- Removable roof for the end bay of a stringer, 100 a year. It comes off for laying cables.
- Lengths count from the joint with the next bay's roof, widths from the centre line.
- It lies on 60 mm rails. Cross rails have their axes at 30, 610, 970, 1,530 and 2,210 mm; long rails lie 895 to 955 mm out. Screws go into the first and last cross rail, 780 mm out.
- The side skins' top folds lie on the long rails and reach in to 933 mm, as far as 2,177 mm along.
- The end skin's face is at 2,260 mm. Its top fold reaches in to 2,218 mm, but only between 920 mm either side. Beyond that its 1.5 mm wall turns the corner with a 50 mm outside radius and runs back along the sides at 975 mm, leaving both corners open on top.
- A signal tower of 0.7 kg stands over each corner post, at 2,200 mm and 925 mm out, on a 16 mm stem.

The skins' folds already cover the edges of the bay, except at the two rounded corners. So the roof is a flat sheet that lies between the folds with about 1 mm of gap, and has an ear at each corner. The ears reach out to 973 mm with a 48 mm radius and fill the corners inside the end skin's wall. They also carry the signal towers, each in a 16.5 mm hole over its hollow post, so that the stem still passes once the sheet is coated.

It is 2 mm DC01, laser-cut and powder-coated, with no folds. Such sheet is normally stocked only up to 1,500 mm wide, and the roof measures 1,946 x 2,257 mm. So it is cut as two pieces, 969 and 1,288 mm long, which are butt-welded along the axis of the cross rail at 970 mm and ground flush on both faces before coating. The program draws the finished roof, without the seam. The rails support it: the widest free field is 620 mm, where it sags about 5 x 0.000154 x 620⁴/(384 x 210000 x 0.667) = 2 mm under its own weight. At 1.5 mm thickness that would be nearly 4 mm.

Four 6.6 mm holes take M6 screws into the end rails, so fitters can lift the roof off with the towers on it. It weighs about 65 kg, which calls for a hoist or several people.

Without these six holes the roof could be neither screwed down nor fitted with its towers. The 6.6 mm holes lie at 30 and 2,210 mm, 780 mm out on both sides, and the 16.5 mm holes at 2,200 mm, 925 mm out on both sides.

The part in OpenSCAD (millimetres):

```openscad
// Unload roof. x = 0 lies 1,090 mm from the joint with the next bay's roof, y = 0 on the centre line, and the underside on z = 0.

$fn = 96;

LENGTH = 5880;
HALF_WIDTH = 975;
CORNER_R = 50;
END_CAP = 80;
CAP_FOLD_Y = HALF_WIDTH - CORNER_R - 5;
ROOF_T = 2;
EAVE = 42;
ROOF_Y = HALF_WIDTH - EAVE - 1;
UNLOAD = [3620, LENGTH - END_CAP];  // the skin along x

// Holes: x from the joint, y from the centre line
SCREW_X = [30, 2210];
SCREW_Y = 780;
SCREW_HOLE = 6.6;
TOWER_X = 2200;
TOWER_Y = 925;
TOWER_HOLE = 16.5;  // passes the 16 mm stem once coated

half = (UNLOAD[1] - UNLOAD[0]) / 2;
side = HALF_WIDTH - 2;
notch = CAP_FOLD_Y + 1;
end = half + END_CAP - 2;
corner = CORNER_R - 2;

// One long side of the outline, from the joint to the notch for the end skin's fold.
rear = [
    [1 - half, ROOF_Y],
    [half, ROOF_Y],
    [half, side],
    for (i = [0 : $fn / 4])
        let (a = 90 - i * 360 / $fn)
        [end - corner + corner * cos(a), side - corner + corner * sin(a)],
    [end, notch],
    [end + 1 - EAVE, notch]
];

// Welded from two sheets over the cross rail 970 mm from the joint; the seam is ground flush and left undrawn.
linear_extrude(ROOF_T)
    difference() {
        polygon([
            for (p = rear) [p[0], -p[1]],
            for (i = [len(rear) - 1 : -1 : 0]) rear[i]
        ]);
        for (s = [-1, 1]) {
            for (x = SCREW_X)
                translate([x - half, s * SCREW_Y]) circle(d = SCREW_HOLE);
            translate([TOWER_X - half, s * TOWER_Y]) circle(d = TOWER_HOLE);
        }
    }
```
